When a drone lands hard, each pair of its legs tries to spread. This part holds the pair together, with up to 420 N of pull.

The legs are 25 mm square tubes that lean 28° from upright, toward each other at the top. Datum is midway between them, 157 mm above the ground; there the legs' axes are at x ±226.5. Their flat faces on one side lie in one plane and have 4.1 mm holes at x ±220.5 and ±232.5, level with the datum. Those faces are free from 12 mm below the datum to 18 mm above it. The inside of the tubes cannot be reached. Outdoor use; 40 a year.

Pure pull between two coplanar faces needs no more than a flat strip. I make it 16 mm high and 2 mm thick, in 6061-T6. At a hole (16 − 4.1) × 2 = 23.8 mm² is left, so 420 N gives 18 MPa.

Two blind rivets hold each end, because the tubes are closed behind. They share the pull, and being 12 mm apart they also keep the strip from turning on the leg.

The ends are cut at the legs' 28° slope and finish flush with the outer sides, so nothing sticks out to catch a sling. That makes the strip about 490 mm long at its lower edge. Corners are rounded to 2 mm. It is laser-cut and clear anodised.

The model, in build123d:

```python
"""Leg tie."""

import math
from build123d import *

SIDES = (1, -1)
RIVET_HOLE = 4.1


def cos(angle):
    return math.cos(math.radians(angle))


def tan(angle):
    return math.tan(math.radians(angle))


RAIL = 25
SHEET = 2
FOOT_X = 310
SPLAY = 28
TIE_Z, TIE_H, TIE_RIVET = 157, 16, 6
TIE_X = FOOT_X - TIE_Z * tan(SPLAY)
TIE_RIVETS = [s * TIE_X + k * TIE_RIVET for s in SIDES for k in SIDES]

with BuildPart() as tie:
    with BuildSketch() as outline:
        Trapezoid(2 * (TIE_X + RAIL / 2 / cos(SPLAY)) + TIE_H * tan(SPLAY), TIE_H, 90 - SPLAY)
        fillet(outline.vertices(), 2)
    extrude(amount=SHEET / 2, both=True)
    with Locations(*[(x, 0) for x in TIE_RIVETS]):
        Hole(RIVET_HOLE / 2)

result = tie.part
```
